Two of these screws hold a small servo motor together end to end, which makes 100,000 a year. Measured from the motor's mounting face, the head bears on a 0.6 mm spring washer on a seat at 3.2 mm, in a notch 7.5 mm wide from each side of the corner, and must not reach the face; the shank passes 3 mm holes as far as 63 mm, where a blind M2.5 thread, 5.2 mm deep, begins in die-cast aluminium. Each screw must clamp with at least 170 N, so that friction carries 0.96 N m and an internal spring is held, and it sits outside the seals, where it gets wet.

The thread's size and the stack of parts set the length: from the washer at 2.6 mm, a 65 mm screw ends at 67.6 mm. That is 4.6 mm into the aluminium, 1.8 diameters, with 0.6 mm left before the bottom.

No stock M2.5 is this long, so it is headed from 23MnB4 wire. The thread is rolled at the tip only, since the rest of the shank just passes through. It is hardened, then plated with zinc-nickel, at most 5 µm thick so that the thread still fits, and passivated black. Black oxide alone would soon let it rust where it gets wet.

The pan head is 5 mm across and 2.1 mm high, which leaves it 0.5 mm below the mounting face. A cross recess drives it from the front. At 170 N the thread's 3.4 mm² carry 50 MPa, so there is room to tighten it well beyond the need.

The part in OpenSCAD (millimetres):

```openscad
// Tie screw. Longer than any stock M2.5: headed, with a rolled thread at its tip.
//
// Drawn head up: z = 0 is under the head, 2.6 mm behind the motor's mounting face, and the shank runs toward -z, to the motor's rear.

$fn = 96;

TIE_D = 2.5;
TIE_LENGTH = 65;
TIE_HEAD = [5, 2.1];
PAN_CROWN = 0.55;

eps = 0.01;


// A pan head with a cross recess.
module make_screw(d, length, head_d, head_h) {
    crown = head_h * PAN_CROWN;
    tip = 0.12 * d;

    difference() {
        rotate_extrude()
            polygon(concat(
                [
                    [0, -length],
                    [d / 2 - tip, -length],
                    [d / 2, tip - length],
                    [d / 2, 0],
                    [head_d / 2, 0]
                ],
                [for (i = [0 : 24])
                    let (a = 90 * i / 24)
                    [head_d / 2 - crown + crown * cos(a), head_h - crown + crown * sin(a)]],
                [[0, head_h]]
            ));

        translate([0, 0, head_h / 2])
            linear_extrude(head_h / 2 + eps) {
                square([d, d / 4], center = true);
                square([d / 4, d], center = true);
            }
    }
}


make_screw(TIE_D, TIE_LENGTH, TIE_HEAD[0], TIE_HEAD[1]);
```
